- Closes the rear of a servo motor over its encoder and carries the signal socket. Outdoors, with swarf and rain.
- Datum: motor axis and the rear plate's face.
- Encoder: 38 mm across, ending 31 mm behind the plate; its mounting ears reach 27 mm from the axis.
- The plate has four M3 threads on a 66 mm square.
- A switch lead leaves the plate 33 mm from the axis, at 60° above horizontal on the left as seen from behind, and must reach the socket.
- Socket: 38 mm square flange, four M3 on a 30 mm square, 22 mm lead passage. It faces up, centred 24 mm behind the plate, its seat no higher than the motor's side at 65 mm.
- Load: knocks in handling and the pull of a plugged lead.
- 300 a year.

A sheet hood would need a separate bracket for the socket. Milled from 6061-T6, hood and socket stand are one piece with one joint to the motor, and 300 a year does not pay for a die.

The cover is 43 mm deep, which takes the 38 mm socket flange flush with its rear end. A 60 mm bore, 40 mm deep, clears the encoder's ears by 3 mm and leaves a 3 mm end wall. The sides are at least 5.5 mm thick round this bore, and about 4 mm beside the switch lead's pocket, enough for knocks.

The body is 71 mm square on a flange 76 mm square and 11 mm thick. Its corners are cut back by 13 mm, which leaves nearly 3 mm beside the heads of the M3 screws. The socket's seat stands 56 mm above the axis. A 10 mm pocket, 16 mm deep, opens into the main bore and gives the switch lead its way in. Liquid sealant on the plate's face and under the socket's flange keeps out the rain.

CAD program (OpenSCAD, mm):

```openscad
// Encoder cover. Z runs along the motor axis, toward the motor, with the rear plate's face at Z = -174; Y is up.

$fn = 96;
eps = 0.01;

CLEAR_M3 = 3.4;
PITCH_M3 = 0.5;
MAIN_END = -174;
MAIN_SWITCH_ANGLE = 60;
SENSOR_ROOM_D = 10;
SENSOR_ROOM = 16;
MAIN_SENSOR_HOLE = 33 * [cos(MAIN_SWITCH_ANGLE), sin(MAIN_SWITCH_ANGLE)];
HOOD_END = -217;
HOOD_SIZE = 71;
HOOD_CORNER = 13;
HOOD_FLUTE = [35, 23];
HOOD_FLUTE_R = 4.5;
HOOD_EDGE_R = 1;
HOOD_FLANGE_SIZE = 76;
HOOD_FLANGE_R = 5;
HOOD_FLANGE = 11;
HOOD_SCREWS = square_of(66);
HOOD_BORE = 60;
HOOD_WALL = 3;
SOCKET_SIZE = 38;
SOCKET_SCREWS = square_of(30);
LEAD_HOLE_D = 22;
SIGNAL_AT = -198;
SIGNAL_SEAT = 56;
AXIS = [[0, 0]];
SOCKET_TAP = 7;

function square_of(side) = [for (x = [-1, 1], y = [-1, 1]) [x, y] * side / 2];

// Rounds the inward corners of an outline.
module fillet_inward(r) {
    offset(r = -r) offset(delta = r) children();
}

// Rounds the outward corners of an outline.
module fillet_outward(r) {
    offset(r = r) offset(delta = -r) children();
}

// Holes down along Z, from one station to another, open at the start.
module bore(centres, d, start, end) {
    for (c = centres)
        translate([c.x, c.y, end])
            cylinder(d = d, h = start - end + eps);
}

// Blind M3 threads, drilled two pitches deeper.
module tapped_m3(centres, start, depth) {
    bore(centres, 3, start, start - depth);
    bore(centres, 3 - PITCH_M3, start, start - depth - 2 * PITCH_M3);
}

// The encoder cover's fluted body, with the stand of the signal socket.
module hood_outline() {
    half = HOOD_SIZE / 2;
    stand = SOCKET_SIZE / 2;
    shoulder = half - HOOD_CORNER;
    foot = HOOD_SIZE - HOOD_CORNER - stand;
    top = SIGNAL_SEAT + 2 * HOOD_EDGE_R;  // trimmed to the seat, which keeps its corners sharp

    difference() {
        fillet_outward(HOOD_EDGE_R)
            difference() {
                fillet_inward(HOOD_FLUTE_R)
                    polygon([
                        [shoulder, -half], [half, -shoulder], [half, shoulder],
                        [stand, foot], [stand, top], [-stand, top], [-stand, foot],
                        [-half, shoulder], [-half, -shoulder], [-shoulder, -half]
                    ]);
                for (side = [-1, 1], p = [HOOD_FLUTE, [HOOD_FLUTE.x, -HOOD_FLUTE.y], [HOOD_FLUTE.y, -HOOD_FLUTE.x]])
                    translate([side * p.x, p.y])
                        circle(HOOD_FLUTE_R);
            }
        translate([-SOCKET_SIZE, SIGNAL_SEAT])
            square([2 * SOCKET_SIZE, 10]);
    }
}

module hood_flange_outline() {
    fillet_inward(HOOD_FLUTE_R) {
        offset(r = HOOD_FLANGE_R)
            square(HOOD_FLANGE_SIZE - 2 * HOOD_FLANGE_R, center = true);
        translate([-SOCKET_SIZE / 2, 0])
            square([SOCKET_SIZE, SIGNAL_SEAT]);
    }
}

module cover() {
    difference() {
        union() {
            translate([0, 0, HOOD_END])
                linear_extrude(MAIN_END - HOOD_FLANGE - HOOD_END)
                    hood_outline();
            translate([0, 0, MAIN_END - HOOD_FLANGE])
                linear_extrude(HOOD_FLANGE)
                    hood_flange_outline();
        }
        bore(HOOD_SCREWS, CLEAR_M3, MAIN_END, MAIN_END - HOOD_FLANGE - eps);
        bore(AXIS, HOOD_BORE, MAIN_END, HOOD_END + HOOD_WALL, $fn = 192);
        bore([MAIN_SENSOR_HOLE], SENSOR_ROOM_D, MAIN_END, MAIN_END - SENSOR_ROOM);

        // the signal socket, facing up
        translate([0, 0, SIGNAL_AT])
            rotate([-90, 0, 0]) {
                bore(AXIS, LEAD_HOLE_D, SIGNAL_SEAT, 0);
                tapped_m3(SOCKET_SCREWS, SIGNAL_SEAT, SOCKET_TAP + 1);
            }
    }
}

cover();
```
